A floor-cleaning robot needs a carrier for its battery switchgear in a rear corner of its tube frame. Positions are (x, z): x to the right of the robot's middle, z above the floor.

- Frame: a post's inner face at x = 190 and a cross tube's underside at z = 425, already welded together. The mounting face looks rearward, 3 ahead of the tubes' rear faces.
- Units, about 1 kg in all, fixed from the rear with M4 screws: fuse (171, 309) and (171, 387); isolator (158, 192) and (158, 264); contactors (60, 278), (124, 278), (60, 384) and (124, 384).
- Battery lead at (171, 412), in a grommet for a 16 hole.
- Hood supports, 14 in diameter, stand on the rear face at (140, 284) and (140, 410).
- A gate for a swinging arm is bolted to the front with M6 at (102, 210) and (102, 240). It pushes sideways with up to 400 N.
- The arm needs the room left of x = 75 below z = 220.
- Damp air; 300 a year.

Everything mounts on one plane, so this is a flat plate: 4 mm S235, laser-cut, welded to post and cross tube and powder coated with the frame.

The units can be reached only from behind, so their eight holes are tapped M4 in the plate. Four millimetres give 5.7 turns of thread, enough for units of a few hundred grams, and no loose nuts are needed.

The outline follows the arm. Above z = 255 the plate is 140 wide and takes both contactors; below z = 225 it narrows to 100 and begins at x = 90, clear of the arm's room. The gate's push lies in the plate's own plane. Shared by two M6 screws it presses 200 / (4 × 6) = 8 MPa on the holes, which are 6.6 for clearance.

The lead's hole is 16, and the areas under the hood's supports stay plain. The upper right corner is rounded by 4, where post and tube already have their weld.

The part in CadQuery (millimetres):

```python
"""Power plate, drawn lying flat: x is the brief's x, y is the brief's z, and the rear face, which takes the units, is at z = 4."""

import cadquery as cq

SIDES = (-1, 1)
CLEAR = {3: 3.4, 4: 4.5, 5: 5.5, 6: 6.6, 8: 9}  # ISO 273 clearance holes
TUBE = 30
RAIL_X = 205
SHELF_Z = 440
INNER_X = RAIL_X - TUBE / 2
PLATE_T = 4
POWER_PLATE = [(90, 141, 4), (INNER_X, 141, 0), (INNER_X, SHELF_Z - TUBE / 2, 4), (50, SHELF_Z - TUBE / 2, 0), (50, 255, 10), (90, 225, 10)]
FEED_HOLE = (171, 412)  # for the battery's lead
GROMMET = (10, 16, 20, 2)  # bore, hole, flange, its thickness
GATE_SCREWS = [(s * 102, z) for s in SIDES for z in (210, 240)]
POWER_UNITS = {"Main fuse": (171, 348, 34, 64, 34, 2), "Isolator": (158, 228, 56, 58, 54, 2), "Contactor": (92, 278, 50, 46, 34, 2), "Second contactor": (92, 384, 50, 46, 34, 2)}
UNIT_EAR = 7


def unit_holes(name):
    _, _, width, height, *_ = POWER_UNITS[name]
    return [(0, s * (height / 2 + UNIT_EAR)) if height > width else (s * (width / 2 + UNIT_EAR), 0) for s in SIDES]


def unit_screws(units):
    return [(x + u, z + v) for name, (x, z, *_) in units.items() for u, v in unit_holes(name)]


plate = cq.Workplane("XY").polyline([c[:2] for c in POWER_PLATE]).close().extrude(PLATE_T)
for x, y, radius in POWER_PLATE:
    if radius:
        plate = plate.edges(cq.selectors.NearestToPointSelector((x, y, PLATE_T / 2))).fillet(radius)

plate = (
    plate.faces(">Z").workplane(origin=(0, 0, PLATE_T))
    .pushPoints(unit_screws(POWER_UNITS)).hole(4)
    .pushPoints([FEED_HOLE]).hole(GROMMET[1])
    .pushPoints(GATE_SCREWS[2:]).hole(CLEAR[6])
)

result = plate
```
